The pump pedal of a drum lifter swings on this pin, which joins it to two lugs on the mast. Sizes are measured along the pin's axis from the truck's mid-plane, the same to both sides.

- Mast lugs: from 18 to 24 mm, reamed 16 mm.
- Pedal bosses: from 25 to 37 mm, reamed 16 mm. They swing through 52 degrees at every pump stroke.
- Worst load: someone stands on the pedal at the end of its stroke. The bosses then push the pin with 6.2 kN, up to 3.9 kN of it on one side because the tread is off-centre, and the lugs hold it.
- The pin must not wander out sideways, and must come out for service with hand tools.
- Damp floors and oil splashes.
- 1,500 a year.

The worse side carries 3.9 kN, and the centres of boss and lug are 10 mm apart, so the pin bends with 39 N·m. At 15.92 mm diameter that is 39,000/396 = 98 MPa, well inside what C45 bears.

The pin is sawn from 16 mm bar and turned to 15.92 mm. Zinc plating adds about 0.02 mm to the diameter, which still leaves it free to turn in the 16 mm holes. Half-millimetre chamfers lead it in.

For keeping it in place I use a 4 mm cross hole near each end, 39.5 mm from the middle, for a spring pin. The hole's edge is 0.5 mm outside the boss, so the pin has little end play. Both holes lie beyond the loaded length and do not weaken it. At 88 mm overall, 2.5 mm of metal remains outside each hole. A punch drives the spring pins out for service.

CAD program (FreeCAD, mm):

```python
"""Pedal pin."""

import FreeCAD as App
import Part
from FreeCAD import Vector

SIDES = (-1, 1)
PIVOT_D = 16
PIVOT_L = 88
COTTER_Y = 39.5

r, half = PIVOT_D / 2 - 0.04, PIVOT_L / 2

pin = Part.makeCylinder(r, PIVOT_L, Vector(0, 0, -half))
pin = pin.makeChamfer(0.5, [e for e in pin.Edges if isinstance(e.Curve, Part.Circle)])
cotter_holes = [
    Part.makeCylinder(2, 2 * PIVOT_D, Vector(-PIVOT_D, 0, s * COTTER_Y), Vector(1, 0, 0))
    for s in SIDES
]

result = pin.cut(cotter_holes)
Part.show(result)
```
